Behind a triangular window in a robot's shell sits a laser distance sensor, and the charging socket needs a place there too. One pane closes the window, hides what lies behind it and carries the socket. Ten a year.

Datum: floor under the robot's centre; y out through this end, x along it, z up.

- Shell's inner face: flat at y = 197 up to x = 150, then round the corner at 47 mm radius. The pane lies against it.
- Window: apex at x = 122, z = 107, sides 29° from upright. A slit beside it reaches 45° round the corner.
- Sensor: its front is at y = 194.5, centred at x = 122, z = 76; it works in infrared.
- Bumper: its opening in the shell reaches x = 139 and z = 39, and must stay free.
- Base plate: its top is at z = 24 and its edge at y = 195. It backs the lowest part of the window.
- Socket: M12 thread with a nut, at x = 113, z = 50.

Smoked acrylic looks black from outside but passes infrared, so the sensor sees through it and stays hidden. The blank is laser-cut and then bent hot over a form to the shell's corner. It's a single curve, so no mould is needed.

The sensor leaves 2.5 mm behind the wall. A 2 mm pane keeps 0.5 mm clear, and this small gap limits the stray light that the pane throws back.

The pane runs from x = 66 to 56° round the corner, and from z = 25, 1 mm above the base plate, to 115. That leaves 8 mm to bond above the apex and about 9 mm beyond the slit. Its lower part is cut away 1 mm outside the bumper's opening.

The socket's hole is 12.2 mm. Only 3.9 mm of acrylic remains below it, so this is the weak spot if somebody wrenches the plug.

The part in build123d (millimetres):

```python
"""Socket pane. The rear pane, which also carries the charging socket."""

from build123d import *

HALF = 200  # half the side of the body
CORNER_R = 50
WALL = 3
PANE_T, PANE_FROM, PANE_ARC, PANE_Z = 2, 66, 56, (25, 115)
BAR_L = 272
BAR_Z = 18
BAR_H = 20
BAR_GAP = 1
BAR_END_GAP = 3
SOCKET_AT = (113, 50)
SOCKET_HOLE = 12.2
DOWN = (Align.CENTER, Align.CENTER, Align.MAX)


def plan(half, mode=Mode.ADD):
    """The body's outline, or one that runs parallel inside it."""
    return RectangleRounded(2 * half, 2 * half, CORNER_R - HALF + half, mode=mode)


def span(xs, ys, zs, mode=Mode.ADD):
    """A box between two values on each axis."""
    with Locations(tuple(sum(pair) / 2 for pair in (xs, ys, zs))):
        return Box(*(abs(b - a) for a, b in (xs, ys, zs)), mode=mode)


def blind(d, depth):
    Cylinder(d / 2, depth, align=DOWN, mode=Mode.SUBTRACT)


PANE_NOTCH = (BAR_L / 2 + BAR_END_GAP + BAR_GAP, BAR_Z + BAR_H + 2 * BAR_GAP)
SOCKET_SEAT = Plane((SOCKET_AT[0], HALF - WALL, SOCKET_AT[1]), (0, 0, 1), (0, 1, 0)).location  # centre of the hole, on the pane's outer face


def make_sensor_pane():
    """Smoked pane, clear to infrared, behind the triangle and its slit, bent to the shell's corner."""
    tangent, radius = HALF - CORNER_R, CORNER_R - WALL
    with BuildPart() as pane:
        with BuildSketch(Plane.XY.offset(PANE_Z[0])):
            plan(HALF - WALL)
            plan(HALF - WALL - PANE_T, Mode.SUBTRACT)
            edge = Vector(tangent, tangent) + Vector(0, 2 * radius).rotate(Axis.Z, -PANE_ARC)
            Polygon((PANE_FROM, tangent), (tangent, tangent), (edge.X, edge.Y), (PANE_FROM, 2 * HALF), align=None, mode=Mode.INTERSECT)
        extrude(amount=PANE_Z[1] - PANE_Z[0])
        span((0, PANE_NOTCH[0]), (0, HALF), (0, PANE_NOTCH[1]), Mode.SUBTRACT)
    return pane.part


plain_pane = make_sensor_pane()
with BuildPart() as pane:
    add(plain_pane)
    with Locations(SOCKET_SEAT):
        blind(SOCKET_HOLE, PANE_T)

result = pane.part
```
